This part turns the base of a hand-cranked toy arm and must also hold it still when the crank is let go. It drives a nylon wheel of 36 teeth, module 1, 20 degree pressure angle and 6 mm face, whose axis crosses 24 mm away.

Take the point nearest the wheel's axis as datum. A 3 mm hexagon aluminium shaft, measured across flats, comes in from one side and ends 10.2 mm beyond the datum. Two plain half-bearings of 7.25 mm bore stand either side; their inner faces, about 15.85 mm apart, take the thrust. They are about 1.7 mm thick.

A slipping clutch limits the tooth force to 60 N along the shaft, either way. The shaft turns at up to two turns a second, greased once. We need 60,000 a year.

The wheel's pitch radius is 18 mm, which leaves 6 mm for the worm: a 12 mm pitch diameter. With a single start the lead angle is atan(1/12) = 4.8 degrees. That is below the friction angle of dry acetal on nylon, 6 to 11 degrees for a coefficient of 0.1 to 0.2. Grease can bring the coefficient down to about 0.05, or 3 degrees, and then the thread alone doesn't hold. The thrust shoulder, which rubs at a mean radius of 4.1 mm, barely makes up for it: each newton along the shaft turns the worm with 6 / 12 = 0.5 N mm, and thread and shoulder resist with 0.05 x (6 / cos 20° + 4.1) = 0.52 N mm. That is too close to count on: below a coefficient of 0.5 / 10.5 = 0.048 the two no longer hold, and only the friction of journals and crank adds to them. So the greased worm alone doesn't surely hold the arm. A felt ring pressed under the crank must add 60 x 0.5 = 30 N mm of drag, which holds against the clutch's full 60 N whatever the grease.

Five turns of thread make the body 15.7 mm long, which leaves about 0.15 mm of end float. The thread tapers off at both ends to a shoulder 9.1 mm across. On the ring outside the 7.25 mm bore, 60 N presses with 60 / 24 = 2.5 MPa, or 5 MPa if only one half-bearing touches. The 7 mm journals reach 12 mm each way, past both bearings.

It is injection moulded in acetal. A split cavity forms the thread, and a side core the hexagon seat, without draft, so that the grip is even along the bar. Crush ribs hold the shaft, and a step stops it.

The part in build123d (millimetres):

```python
"""Worm."""

from math import atan2, cos, degrees, dist, pi, radians, sin, sqrt, tan
from build123d import *

DRAFT = 1
BOSS_DRAFT = 0.5
BITE, SEAT_CLEAR = 0.2, 0.05  # a press fit crushes ribs or splines by twice the moulding tolerance, and is clear between them
CRANK_Y = 188
MODULE, PRESSURE_ANGLE = 1, 20
WORM_D = 12
WORM_TURNS = 5
MITRE_FLOOR = 6.2
SHAFT_AF = 3
JOURNAL_D = 7
SHAFT_LENGTH = 192
SHAFT_START = CRANK_Y - MITRE_FLOOR - SHAFT_LENGTH
WORM_HALF, WORM_END = WORM_TURNS * pi * MODULE / 2, 12


def polar(r, angle, centre=(0, 0)):
    return centre[0] + r * cos(radians(angle)), centre[1] + r * sin(radians(angle))


def bearing(a, b):
    return degrees(atan2(b[1] - a[1], b[0] - a[0]))


def hexagon(across):
    return [polar(across / sqrt(3), 60 * k) for k in range(6)]


def outline(points, inset=0.0, z=0.0):
    """The sketch through corners (x, y) or (x, y, radius) at height z, drawn in by inset: one for all sides, or one for each."""
    insets = inset if isinstance(inset, list) else [inset] * len(points)
    corners = [Vector(p[0], p[1], z) for p in points]
    hand = 1 if sum(a.cross(b).Z for a, b in zip(corners, corners[1:] + corners[:1])) > 0 else -1
    bends = []
    for k, corner in enumerate(corners):
        come, go = (corner - corners[k - 1]).normalized(), (corners[(k + 1) % len(corners)] - corner).normalized()
        turn = atan2(come.cross(go).Z, come.dot(go))
        corner += (go * insets[k - 1] - come * insets[k]) * (hand / sin(turn)) if abs(turn) > 1e-6 else Vector(0, 0, hand).cross(go) * insets[k]
        if len(points[k]) > 2 and points[k][2]:
            r = max(points[k][2] - insets[k] * (1 if turn * hand > 0 else -1), 0.2)
            leg = r * tan(abs(turn) / 2)
            bends.append((corner - come * leg, corner + (go - come).normalized() * (r / cos(turn / 2) - r), corner + go * leg))
        else:
            bends.append((corner,))
    edges = []
    for bend, after in zip(bends, bends[1:] + bends[:1]):
        edges += [Edge.make_three_point_arc(*bend)] if len(bend) > 1 else []
        edges += [Edge.make_line(bend[-1], after[0])] if (after[0] - bend[-1]).length > 1e-6 else []
    return Face(Wire(edges))


def prism(points, z0, z1, inset=0.0, draft=DRAFT, edge=0.0, bevel=(0, 0), at=Plane.XY):
    """A sketch drawn from z0 to z1, leaning in by the draft. Its far edge is rounded, only broken if that is 1 or less, or bevelled (high, wide)."""
    edge, bevel = (0, (0.6 * edge, 0.6 * edge)) if 0 < edge <= 1 else (edge, bevel)
    way, lean = (1 if z1 > z0 else -1), tan(radians(draft))
    knee = z1 - way * bevel[0]
    levels = [(z0, inset), (knee, inset + lean * abs(knee - z0))]
    levels += [(z1, levels[1][1] + bevel[1])] if bevel[0] else []
    solid = Solid.make_loft([outline(points, i, z).outer_wire() for z, i in levels], ruled=True)
    if edge:
        solid = solid.fillet(edge, solid.faces().sort_by(Axis.Z)[-1 if way > 0 else 0].edges())
    return at * solid


def turned(profile, axis=Axis.Z, at=(0, 0, 0)):
    """A profile of (radius, place along the axis) or (radius, place, corner radius), revolved about Z or X."""
    section = Plane.XZ * outline(profile) if axis == Axis.Z else outline([(p[1], p[0], *p[2:]) for p in profile])
    return Pos(*at) * Solid.revolve(section, 360, axis)


def post(spot, d, z0, z1, draft=BOSS_DRAFT, tip=0.0, at=Plane.XY):
    """A round post, or the pin that cores a hole: d across at z0, with a chamfer at its tip."""
    way, r = (1 if z1 > z0 else -1), d / 2 - abs(z1 - z0) * tan(radians(draft))
    end = [(r, z1 - way * tip), (r - tip, z1)] if tip else [(r, z1)]
    return at * turned([(0, z0), (d / 2, z0), *end, (0, z1)], at=(*spot, 0))


def cut(*tools):
    add(list(tools), mode=Mode.SUBTRACT)


def crush_rib(spot, angle, z0, z1):
    """A sharp rib that a plug's face meets at spot, where the face runs along angle with the plug on its left."""
    return Pos(*spot) * Rot(0, 0, angle) * prism([(0, BITE / 2), (-0.6, BITE / 2 - 0.6), (0.6, BITE / 2 - 0.6)], min(z0, z1) - 1, max(z0, z1) + 1, draft=0)


def seat(points, z0, z1, counts=(1,), draft=BOSS_DRAFT, at=Plane.XY):
    """The room for a plug of that outline, from its mouth at z0: just clear of it, with a lead-in, and so many crush ribs on each side."""
    way, ribs = (1 if z1 > z0 else -1), []
    for k, (a, b) in enumerate(zip(points, points[1:] + points[:1])):
        count = counts[k % len(counts)]
        ribs += [crush_rib(polar(dist(a, b) * (i + 0.5) / count, bearing(a, b), a[:2]), bearing(a, b), z0, z1) for i in range(count)]
    return at * (prism(points, z1, z0, -SEAT_CLEAR, -draft) - ribs + prism(points, z0 + way * 0.5, z0, BITE * 0.6, -40))


def shaft_seat(z0, z1, end, draft=BOSS_DRAFT, at=Plane.XY):
    """The seat for a hexagon bar, which is pressed in from z0 until it stops at z1, and the small hole that runs on to the end."""
    return seat(hexagon(SHAFT_AF), z0, z1, (1, 0), draft, at) + post((0, 0), SHAFT_AF - 1, (z0 + z1) / 2, end, 0, at=at)


def worm_core():
    """The side core that forms the worm's seat, with its shank."""
    return shaft_seat(WORM_END, SHAFT_START, -WORM_END, 0, Plane.YZ) + post((0, 0), SHAFT_AF + 2, WORM_END, WORM_END + 30, 0, at=Plane.YZ)


lead, tip, root = pi * MODULE, WORM_D / 2 + MODULE, WORM_D / 2 - 1.25 * MODULE
gap = lambda r: lead / 4 + (r - WORM_D / 2) * tan(radians(PRESSURE_ANGLE))
section = Plane.XZ * outline([(root, -gap(root)), (tip + 0.3, -gap(tip + 0.3)), (tip + 0.3, gap(tip + 0.3)), (root, gap(root))])
groove = Solid.sweep(section, Wire([Edge.make_helix(lead, lead, WORM_D / 2)]), is_frenet=True)
with BuildPart() as worm:
    add(turned([(0, -WORM_END), (JOURNAL_D / 2 - 1, -WORM_END), (JOURNAL_D / 2, 0.05 - WORM_END), (JOURNAL_D / 2, -WORM_HALF), (root - 0.2, 0.03 - WORM_HALF), (tip, 1.6 - WORM_HALF),
                (tip, WORM_HALF - 1.6), (root - 0.2, WORM_HALF - 0.03), (JOURNAL_D / 2, WORM_HALF), (JOURNAL_D / 2, WORM_END - 0.05), (JOURNAL_D / 2 - 1, WORM_END), (0, WORM_END)], Axis.X))
    for turn in range(-3, 3):
        cut(Plane.YZ * Pos(0, 0, turn * lead) * groove)
    cut(worm_core())

result = worm.part
```
